Behind its upper gas port, the case of a plasma source needs a removable top. Positions are y/z in mm, forward from midway between the two gas ports and up from the lower port's face.

- Yearly number: 400.
- Side plates 169 mm apart have countersunk M4 holes at -57.9/214 and -192/222. The plates are earthed and powder-coated; a toothed washer under each screw's head bites through the powder.
- The front cover's top ends at y = -27.1, outer face at z = 225. The rear panel's outer face is at y = -226.5, its upper edge at z = 212.2.
- A port plate 101.6 mm wide passes through the top and ends at y = -76.5. A bracket on its end reaches back to y = -81.3 and down to z = 225.7.
- Behind the bracket, fitting nuts turn down to z = 233.9 as far back as y = -103. A pipe beyond them reaches down to z = 239.2.
- Inside, wiring behind y = -130 rises to z = 224.
- Shut, the cover presses a switch plunger, 79 mm right of the middle at y = -40, down to z = 223.5.
- It is earthed, and bears only handling.

A flat cover would have to pass under a bracket at z = 225.7 in front and over wiring at z = 224 behind. That leaves 225.7 - 224 - 1.52 = 0.2 mm in all, too little for folded sheet. So it lies at z = 225 in front and steps up 8 mm between y = -97 and -104. The raised part still leaves 6.2 mm under the pipe.

The step slopes. Its wall is then 10.6 mm long, which gives the press brake's die more to bear on than an upright of 8 mm.

I laser-cut and fold 1.52 mm 5052-H32, with one bend radius, and powder coat it black. At 168.2 mm wide, it has 0.4 mm on each side for bend scatter and powder. On each side, the front part and the raised part have a flange with one M4 clinch nut apiece. The nuts also earth the cover.

A notch 102.6 mm wide takes the port plate. The strip beside it is 32.8 mm wide, and its inner face presses the switch. At the rear a 20 mm lip turns down and ends 0.8 mm above the panel.

The model, in FreeCAD:

```python
"""Top cover."""

import math
import FreeCAD as App
import Part
from FreeCAD import Vector

HEIGHT = 256
PLATE_W = 101.6
PLATE_L = 98
PORT_Y, PLATE_OFF = 37.5, 10
SIDE_X = 84.5
SHEET, SHEET_R, FLANGE, NUT_DEPTH, CLINCH_D = 1.52, 1.52, 18, 11, 5.4
BEND, RELIEF = SHEET_R + SHEET, 0.5  # the flanges stop short of each crease
COVER_X = SIDE_X - 0.4  # leaves room for the bends' scatter and two coats of powder
REAR_Y = -226.5
FLOOR_Z = 31
STEP_Y = -100.5
LIP = 20
STEP, STEP_RUN = 8, 3.5  # passes under the turning nuts, and slopes to clear the brake's die
DECK_Z = HEIGHT - FLOOR_Z
SEAM_Y = PORT_Y - PLATE_OFF
SEAM = 0.4
NOTCH_W, NOTCH_L = PLATE_W + 1, PLATE_L / 2 + 0.25
TOP_COVER = [(-SEAM_Y - SEAM, DECK_Z), (STEP_Y + STEP_RUN, DECK_Z), (STEP_Y - STEP_RUN, DECK_Z + STEP), (REAR_Y, DECK_Z + STEP), (REAR_Y, DECK_Z + STEP - LIP)]
TOP_FLANGES = {0: [30], 2: [88]}


def headings_of(outline):
    """The angle about x at which each face of a cover runs."""
    return [math.degrees(math.atan2(b[1] - a[1], b[0] - a[0])) for a, b in zip(outline, outline[1:])]


def faces_of(outline):
    """A placement on each face of a cover: y along it, z into the case."""
    return [App.Placement(Vector(0, *a), App.Rotation(Vector(1, 0, 0), heading)) for a, heading in zip(outline, headings_of(outline))]


def creases_of(outline):
    """The angle at each point of a cover, positive inward, and how far its radius runs along the faces."""
    headings = headings_of(outline)
    angles = [(b - a + 180) % 360 - 180 for a, b in zip(headings, headings[1:])]
    return [(angle, (BEND if angle > 0 else SHEET_R) * math.tan(math.radians(abs(angle) / 2))) for angle in (0, *angles, 0)]


def flanges_of(outline):
    """Along each face: where its flange starts, where its tip starts and ends between the mitres, and where it ends."""
    cuts = [(run + RELIEF * bool(angle), (FLANGE - BEND) * math.tan(math.radians(max(angle, 0) / 2))) for angle, run in creases_of(outline)]
    lengths = [math.dist(a, b) for a, b in zip(outline, outline[1:])]
    return [(a, a + mitre_a, length - b - mitre_b, length - b) for length, (a, mitre_a), (b, mitre_b) in zip(lengths, cuts, cuts[1:])]


outline = TOP_COVER
flanges = TOP_FLANGES
notches = (0,)

faces = faces_of(outline)
normals = [face.Rotation.multVec(Vector(0, 0, 1)) for face in faces]
inward = [normals[0], *[(a + b) / (1 + a.dot(b)) for a, b in zip(normals, normals[1:])], normals[-1]]

# The folded sheet between the side bends
half_width = COVER_X - BEND
outer = [Vector(0, *point) for point in outline]
inner = [point + n * SHEET for point, n in zip(outer, inward)]
profile = Part.Face(Part.makePolygon([*outer, *reversed(inner), outer[0]]))
sheet = profile.translated(Vector(-half_width, 0, 0)).extrude(Vector(2 * half_width, 0, 0))

# Each crease has the large radius on its outside and the small one on its inside
creases = list(zip(creases_of(outline), outer, inner))[1:-1]
large = [o if angle > 0 else i for (angle, run), o, i in creases]
small = [i if angle > 0 else o for (angle, run), o, i in creases]
for radius, points in ((BEND, large), (SHEET_R, small)):
    edges = [e for e in sheet.Edges if any(e.CenterOfMass.distanceToPoint(p) < 0.01 for p in points)]
    sheet = sheet.makeFillet(radius, edges)

# Both sides, drawn and mirrored flat, then placed on each face
sides = []
for k, (face, (start, tip_start, tip_end, end)) in enumerate(zip(faces, flanges_of(outline))):
    if k in flanges:
        corners = [(start, 0), (end, 0), (end, SHEET), (start, SHEET), (start, 0)]
        section = Part.Face(Part.makePolygon([Vector(half_width, y, z) for y, z in corners]))
        bend = section.revolve(Vector(half_width, 0, BEND), Vector(0, -1, 0), 90)

        corners = [(start, BEND), (end, BEND), (tip_end, FLANGE), (tip_start, FLANGE), (start, BEND)]
        flange = Part.Face(Part.makePolygon([Vector(COVER_X - SHEET, y, z) for y, z in corners])).extrude(Vector(SHEET, 0, 0))
        for screw in flanges[k]:
            flange = flange.cut(Part.makeCylinder(CLINCH_D / 2, SHEET, Vector(COVER_X - SHEET, screw, NUT_DEPTH), Vector(1, 0, 0)))
        pieces = [bend, flange]
    else:
        pieces = [Part.makeBox(BEND, end - start, SHEET, Vector(half_width, start, 0))]
    pieces += [piece.mirror(Vector(0, 0, 0), Vector(1, 0, 0)) for piece in pieces]
    sides += [piece.transformed(face.toMatrix()) for piece in pieces]

part = sheet.multiFuse(sides).removeSplitter()
for k in notches:
    corner = Vector(0, *outline[k]) - Vector(NOTCH_W / 2, NOTCH_L, 2 * SHEET)
    part = part.cut(Part.makeBox(NOTCH_W, 2 * NOTCH_L, 4 * SHEET, corner))

result = part.removeSplitter()
Part.show(result)
```
